Between a 145 W processor and its heat sink, this part takes heat from a lid 38 mm square and hands it to three 6 mm round heat pipes and to the feet of the fins. Measured from the plane of those feet, on the lid's centre line, the pipes' axes lie in the plane at x = 0 and ±9 and run along y past both sides of the lid, the greased contact face lies 5 mm below and must be flat within 0.1 mm, and a 3 mm plate has its top in the plane and a window 40.3 mm square with R1.5 corners, which runs on at front and rear between x = ±14. The plate presses the part onto the lid with up to 355 N at some 70 °C, and 50,000 are needed a year.

Heat has to spread sideways within 5 mm, so the part is copper. It is sawn from flat bar, milled and tumbled, and soldered to its neighbours.

A 40 mm square boss fills the plate's window with 0.15 mm a side for solder. Below it the block widens to 45 mm square, which covers the lid by 3.5 mm all round and gives the plate a ledge to press on. The boss is 3.15 mm tall, so 0.15 mm of solder lies over the ledge and a slightly thick plate cannot hold the boss off the fins.

Three half-round grooves, 6.2 mm wide, take the lower half of each pipe with 0.1 mm for solder. They leave 1.9 mm of floor and 2.8 mm of copper between them, and are open at both ends for the cutter.

Soldering can pull the face out of flat, so it is skimmed afterwards and left bare.

The part in CadQuery (millimetres):

```python
"""Contact block."""

import cadquery as cq

PLATE_T = 3
PAD, BLOCK_H = 45, 5  # copper block, over a lid of 38 x 38
BOSS, BOSS_R = 40, 1.5  # the block's boss stands in the plate's window
BOSS_GAP = 0.15  # round the boss and over the ledge, filled with solder
BOSS_H = PLATE_T + BOSS_GAP  # plate and boss each seat on the fins' feet, so their tops are level whatever the plate's thickness
PIPE_D = 6
PIPE_SEAT = PIPE_D + 0.2  # the grooves leave room for solder
LOWER_X, LOWER_Z = 9, 0  # the lower legs lie close together over the die, half in the block and half under the fins

boss = cq.Workplane("XY").rect(BOSS, BOSS).extrude(-BOSS_H).edges("|Z").fillet(BOSS_R)
pad = (
    cq.Workplane("XY")
    .workplane(offset=-BLOCK_H)
    .rect(PAD, PAD)
    .extrude(BLOCK_H - BOSS_H)
)
grooves = (
    cq.Workplane("XZ")
    .pushPoints([(x, LOWER_Z) for x in (-LOWER_X, 0, LOWER_X)])
    .circle(PIPE_SEAT / 2)
    .extrude(PAD, both=True)
)

result = boss.union(pad).cut(grooves)
```
